This part closes the rear of an actuator's air chamber, 20 mm in bore with 2 mm corners, and holds a 5 x 13 x 4 bearing of C3 clearance for the 5 mm shaft, which carries a 5 x 1 O-ring and a 0.5 mm back-up ring. The front body, 34 mm across at the joint, has a 23 mm register 3 mm deep, from whose floor the chamber runs 10 mm back, an O-ring, and M3 threads at 14.25 mm radius at 0, 120 and 240 degrees; a divider's 2 mm pins enter the end wall by 2 mm at 6.6 mm radius, at 154 and 206 degrees. It takes two M5 fittings, 8 mm across flats, one each side of the divider, throttled to 0.45 mm on the side of the 154 degree pin and 0.5 mm on the other, and a cover with 5.9 mm wide feet and M2.5 screws at 60, 180 and 300 degrees on the M3 radius; proof 1.05 MPa, up to 60 °C, 3,000 a year.

The main faces are round about the shaft, so I turn it from 6061 bar and mill and drill the rest. The spigot is 22.97 mm across and 3.08 mm long. It bottoms in the 3 mm register while the outer faces stay 0.08 mm apart, so the joint in the bore closes metal to metal. Proof pressure pushes with about 500 N; three M3 screws at 0.6 N m hold some 3,000 N.

The fittings need solid metal, so the ports sit behind the chamber, on flats 16.4 mm from the axis, 60 degrees apart. Slanted orifices lead into the chamber's corner. Six equal notches in the end take the M3 heads and the cover's feet.

The bearing seat is bored to 12.983 ± 0.005 mm, 0.004 to 0.022 mm tight. At 60 °C the aluminium grows 0.006 mm more than the ring, so an average pair still grips and the loosest does not. That is this part's weak spot.

CAD program (CadQuery, mm):

```python
"""Rear body.

z runs along the shaft toward the front body, whose joint face is at z = -30 and whose register's floor is at -27; this part ends at -45.
Angles run anticlockwise as seen from the front body.
"""

from math import cos, radians, sin, tan
import cadquery as cq

LEAD, BREAK = 0.3, 0.2                  # lead-in chamfer, broken edge
PITCH = {1.6: 0.35, 2: 0.4, 2.5: 0.45, 3: 0.5, 4: 0.7, 5: 0.8}
CLEAR = {1.6: 1.8, 2: 2.2, 2.5: 2.7, 3: 3.2, 4: 4.3}    # ISO 273, fine; medium for M1.6
DRILL_POINT = 140
HOUSING_D, SEAM_Z, REAR_Z = 34, -30, -45
REAR_OD = 13
REAR_W = 4
REAR_SEAT_D = REAR_OD - 0.017
REAR_PASS_D = 5.5
RING_RELIEF_D = 10.5
RING_RELIEF_L = 0.5
BORE_D = 20
CHAMBER_L = 20
CHAMBER_Z = -27
CORNER_R = 2                            # between the chamber's wall and its end; the seals that work in the chamber are rounded to follow it, and so meet the bore's square mouth at 25 degrees, which is their lead-in
CHAMBER_REAR = CHAMBER_Z - CHAMBER_L / 2
REAR_GLAND_D, REAR_GLAND_L = 6.65, 1.8                          # O-ring 5 x 1
BACKUP_T = 0.5
REGISTER_D, REGISTER_PLAY, SEAM_GAP = 23, 0.03, 0.08
PORT_M, PORT_Z, PORT_ANGLES = 5, -40, (150, 210)
PORT_FACE_R, PORT_FLAT_L, PORT_THREAD_L = 16.4, 11, 6
ORIFICE_DS, ORIFICE_L, ORIFICE_SLANT = (0.45, 0.5), 2, 30       # fixed throttles that spare the actuator's stops, in the order of PORT_ANGLES; the one at 210 degrees empties the larger room
NOTCH_R, NOTCH_W, NOTCH_DEPTH = 14.25, 6.2, 3.5
BODY_SCREW_ANGLES, FOOT_ANGLES = (0, 120, 240), (60, 180, 300)
BODY_M = 3
FOOT_M = 2.5
FOOT_THREAD_L = 6.5
PIN_R = 6.6
PIN_ANGLES = (26, -26)
PIN_HOLE_D, PIN_HOLE_L = 2.03, 2.8


def polar(r, angle):
    return r * cos(radians(angle)), r * sin(radians(angle))


def circle_of(r, angles, z):
    return [(*polar(r, a), z) for a in angles]


def facing(origin, normal):
    return cq.Plane(origin, normal=normal)


def tap_drill(m):
    return round(m - PITCH[m], 2)


def drill_depth(m, thread_length):
    return thread_length + 1.6 * PITCH[m]


def point_length(d):
    return d / 2 / tan(radians(DRILL_POINT / 2))


def revolved(points):
    """The solid turned about z, through (diameter, z) corners."""
    return (cq.Workplane("XZ")
            .polyline([(d / 2, z) for d, z in points]).close()
            .revolve(360, (0, 0, 0), (0, 1, 0)))


def tapped_hole(m, length):
    d, depth = tap_drill(m), drill_depth(m, length)
    return revolved([(0, 0), (m, 0), (m, -length), (d, -length), (d, -depth), (0, -depth - point_length(d))])


def notches(width, angles, z):
    """Round-ended notches, open to the rim of the rear housing."""
    return (cq.Workplane("XY", origin=(0, 0, z))
            .polarArray(NOTCH_R + width / 2, 0, 360, len(angles))
            .slot2D(2 * width, width)
            .extrude(NOTCH_DEPTH))


def pin_seats(z):
    return circle_of(PIN_R, [180 + a for a in PIN_ANGLES], z)


def dowel_hole(d, depth, lead):
    return revolved([(0, 0), (d + 2 * lead, 0), (d, -lead), (d, -depth), (0, -depth - point_length(d))])


def orifice(angle):
    """Its mouth in the chamber's rear corner, and its way from there, square to the wall, into the port."""
    back, out = polar(1, ORIFICE_SLANT)
    return (*polar(BORE_D / 2 - CORNER_R * (1 - out), angle), CHAMBER_REAR + CORNER_R * (1 - back)), (*polar(out, angle), -back)


SPIGOT_D, SPIGOT_Z = REGISTER_D - REGISTER_PLAY, CHAMBER_Z
HOUSING_FRONT = [(SPIGOT_D - 2 * LEAD, SPIGOT_Z), (SPIGOT_D, SPIGOT_Z - 2 * LEAD), (SPIGOT_D, SEAM_Z - SEAM_GAP), (HOUSING_D, SEAM_Z - SEAM_GAP)]
HOUSING_END = [(HOUSING_D - 2 * BREAK, REAR_Z), (HOUSING_D, REAR_Z + BREAK)]
REAR_CHAMBER = [(BORE_D, SPIGOT_Z), (BORE_D, CHAMBER_REAR)]
BACKUP_Z = CHAMBER_REAR - REAR_GLAND_L - BACKUP_T
REAR_GLAND = [(REAR_GLAND_D + 2 * LEAD, CHAMBER_REAR), (REAR_GLAND_D, CHAMBER_REAR - 2 * LEAD), (REAR_GLAND_D, BACKUP_Z), (REAR_PASS_D, BACKUP_Z)]
REAR_SEAT = [(REAR_OD + 2 * LEAD, REAR_Z), (REAR_SEAT_D, REAR_Z + LEAD), (REAR_SEAT_D, REAR_Z + REAR_W), (RING_RELIEF_D, REAR_Z + REAR_W),
             (RING_RELIEF_D, REAR_Z + REAR_W + RING_RELIEF_L), (REAR_PASS_D, REAR_Z + REAR_W + RING_RELIEF_L)]

body = revolved([*HOUSING_FRONT, *HOUSING_END[::-1], *REAR_SEAT, *REAR_GLAND[::-1], *REAR_CHAMBER[::-1]])
body = (body.edges("%CIRCLE")
        .filter(lambda e: abs(e.radius() - BORE_D / 2) + abs(e.Center().z - CHAMBER_REAR) < 0.001)
        .fillet(CORNER_R))
body = body.cut(notches(NOTCH_W, BODY_SCREW_ANGLES + FOOT_ANGLES, REAR_Z))
body = body.cut(
    cq.Workplane("XY", origin=(0, 0, REAR_Z))
    .pushPoints([polar(NOTCH_R, a) for a in BODY_SCREW_ANGLES])
    .circle(CLEAR[BODY_M] / 2)
    .extrude(SEAM_Z - REAR_Z)
)
for p in circle_of(NOTCH_R, FOOT_ANGLES, REAR_Z + NOTCH_DEPTH):
    body = body.cut(cq.Workplane(obj=tapped_hole(FOOT_M, FOOT_THREAD_L).val().moved(facing(p, (0, 0, -1)).location)))
for p in pin_seats(CHAMBER_REAR):
    body = body.cut(dowel_hole(PIN_HOLE_D, PIN_HOLE_L, LEAD).translate(p))

# Ports, in the solid end behind the chamber: a flat for the fitting's gasket, the thread, and an orifice into the chamber
for angle, d in zip(PORT_ANGLES, ORIFICE_DS):
    flat = (cq.Workplane("XY", origin=(PORT_FACE_R, 0, REAR_Z))
            .box(HOUSING_D / 2, HOUSING_D / 2, PORT_FLAT_L, centered=(False, True, False))
            .rotate((0, 0, 0), (0, 0, 1), angle))
    port = facing((*polar(PORT_FACE_R, angle), PORT_Z), (*polar(1, angle), 0))
    thread = cq.Workplane(obj=tapped_hole(PORT_M, PORT_THREAD_L).val().moved(port.location))
    throttle = cq.Workplane(facing(*orifice(angle))).circle(d / 2).extrude(ORIFICE_L, both=True)
    body = body.cut(flat).cut(thread).cut(throttle)

result = body
```
